This is the visible body of an indoor pet camera, under a removable treat hopper. Datum: middle of the underside, x right, y rear, z up, in mm.

1. The hopper, 145.1 × 73.2 with R16 corners and plumb walls, stands on it at z 135.3 and presses with 10 N. Its outside runs on flush.
2. The hopper reaches down inside to z 124.4. Its end hooks are 17.5 wide, with tops at z 130.75, and reach x ±71.5.
3. Treats up to 25 fall through at x 48.2, y 0.
4. A 10.2 coupling turns at the centre. Motor screw heads beside it reach z 123.2, within 11.3 of the axis. The wheel above starts at z 125.2.
5. Frame bosses at z 121.3 take screws at (18.5, -16) and (-36, 16).
6. Openings: front panel 102.7 wide to z 49.3, corners R11; left panel 30.4 wide to z 80, corners R5.
7. The base plate's top is at z 3.2.
8. It hangs on two wall screws, 17 N in all.
9. Make 60,000 a year.

ABS, injection moulded, gives a good visible surface. The outside must be plumb to run on from the hopper, so four slides form it and the draft goes inside: the wall is 2.5 mm at the foot and about 3.5 mm under the deck.

A 2.5 mm deck at z 121.3 to 123.8 splits the body into a lower room and a shallow collar, each with its own core. The collar is 2 mm thick. Its end windows are 20.6 mm wide with their top at z 130.9, which leaves the hooks 0.15 mm of play in height.

The deck has a 29 mm square hole for the treats. Over the motor's screw heads it rises in a dome to z 124.9, 0.3 mm below the wheel. The coupling passes an 11 mm hole with 0.4 mm clearance, which keeps most crumbs out.

Panel openings are 0.2 mm larger all round. Two keyholes in the back, 90 mm apart, take the wall screws.

CAD program (CadQuery, mm):

```python
"""Shell."""

import cadquery as cq

WIDTH = 145.1
DEPTH = 73.2
CORNER = 16
SIDE, FRONT = WIDTH / 2, -DEPTH / 2
BASE_TOP = 3.2
SEAM = 135.3
SKIN_FOOT = BASE_TOP + 0.15
DRAFT, GAP = 0.5, 0.2
SHELL_WALL, COLLAR_WALL, DECK, DECK_TOP = 2.5, 2.0, 121.3, 123.8
KEYHOLES = [(x, 106) for x in (-45, 45)]  # for wall screws 90 apart
SPOUT_X = 48.2
DROP = 29
CATCH_WIDTH, CATCH_LOW, CATCH_TOP = 20.6, 125.9, 130.9
PANEL_WIDTH = 102.7
PANEL_TOP = 49.3
PANEL_CORNER = 11
PANEL_EDGE = PANEL_WIDTH / 2
VENT_WIDTH = 30.4
VENT_TOP = 80
VENT_CORNER = 5
DECK_SCREWS_X = (18.5, -36)
PLATE = 16
CHASSIS_HIGH = 120.8
DOME_D = 28
DOME_TOP = 124.9
COUPLING_D = 10.2
MOTOR_SCREW = (3, 6, 5.6, 2.4)


def plan(inset=0.0):
    """The body's outline."""
    return (
        cq.Sketch()
        .rect(WIDTH - 2 * inset, DEPTH - 2 * inset)
        .vertices()
        .fillet(CORNER - inset)
        .reset()
    )


def level(z):
    return cq.Workplane("XY", origin=(0, 0, z))


def shell_rooms():
    """The rooms under and over the deck."""
    lower = (
        level(SKIN_FOOT)
        .placeSketch(plan(SHELL_WALL))
        .extrude(DECK - SKIN_FOOT, taper=DRAFT)
        .faces(">Z")
        .edges()
        .fillet(0.6)
    )
    upper = (
        cq.Workplane(cq.Plane((0, 0, SEAM), (1, 0, 0), (0, 0, -1)))
        .placeSketch(plan(COLLAR_WALL))
        .extrude(SEAM - DECK_TOP, taper=DRAFT)
        .faces("<Z")
        .edges()
        .fillet(0.6)
    )
    return lower, upper


def deck_screws():
    return list(zip(DECK_SCREWS_X, (-PLATE, PLATE)))


lower, upper = shell_rooms()
shell = (
    level(SKIN_FOOT)
    .placeSketch(plan())
    .extrude(SEAM - SKIN_FOOT)
    .faces("<Z or >Z")
    .edges()
    .chamfer(0.3)
    .cut(lower)
    .cut(upper)
)

# The way down from the hopper's spout, and the dome over the feed motor's screws
drop = level(DECK).center(SPOUT_X, 0).rect(DROP, DROP).extrude(DECK_TOP - DECK)
dome = level(DECK_TOP).circle(DOME_D / 2 + 1).extrude(DOME_TOP - DECK_TOP, taper=40)
dome_room = (
    level(DECK)
    .circle(DOME_D / 2 - 2)
    .extrude(CHASSIS_HIGH + MOTOR_SCREW[3] + GAP - DECK, taper=10)
)
coupling = level(DECK).circle((COUPLING_D + 0.8) / 2).extrude(DOME_TOP - DECK)
screws = level(DECK).pushPoints(deck_screws()).circle(3.4 / 2).extrude(DECK_TOP - DECK)
shell = shell.cut(drop).union(dome).cut(dome_room).cut(coupling).cut(screws)

# Openings for the front panel, the side grille and the hopper's hooks
panel = (
    cq.Workplane("XZ", origin=(0, FRONT, 0))
    .center(0, (PANEL_TOP + GAP) / 2)
    .rect(2 * (PANEL_EDGE + GAP), PANEL_TOP + GAP)
    .extrude(-5)
    .edges("|Y and >Z")
    .fillet(PANEL_CORNER + GAP)
)
vent = (
    cq.Workplane("YZ", origin=(-SIDE, 0, 0))
    .center(0, (VENT_TOP + GAP) / 2)
    .rect(VENT_WIDTH + 2 * GAP, VENT_TOP + GAP)
    .extrude(5)
    .edges("|X and >Z")
    .fillet(VENT_CORNER + GAP)
)
catches = (
    cq.Workplane("YZ")
    .center(0, (CATCH_LOW + CATCH_TOP) / 2)
    .rect(CATCH_WIDTH, CATCH_TOP - CATCH_LOW)
    .extrude(SIDE, both=True)
    .edges("|X")
    .fillet(1.2)
)
keyholes = (
    cq.Workplane("XZ", origin=(0, -FRONT, 0))
    .pushPoints(KEYHOLES)
    .circle(4.25)
    .extrude(5)
    .pushPoints([(x, z + 4) for x, z in KEYHOLES])
    .slot2D(8 + 4.2, 4.2, 90)
    .extrude(5)
)

result = shell.cut(panel).cut(vent).cut(catches).cut(keyholes)
```
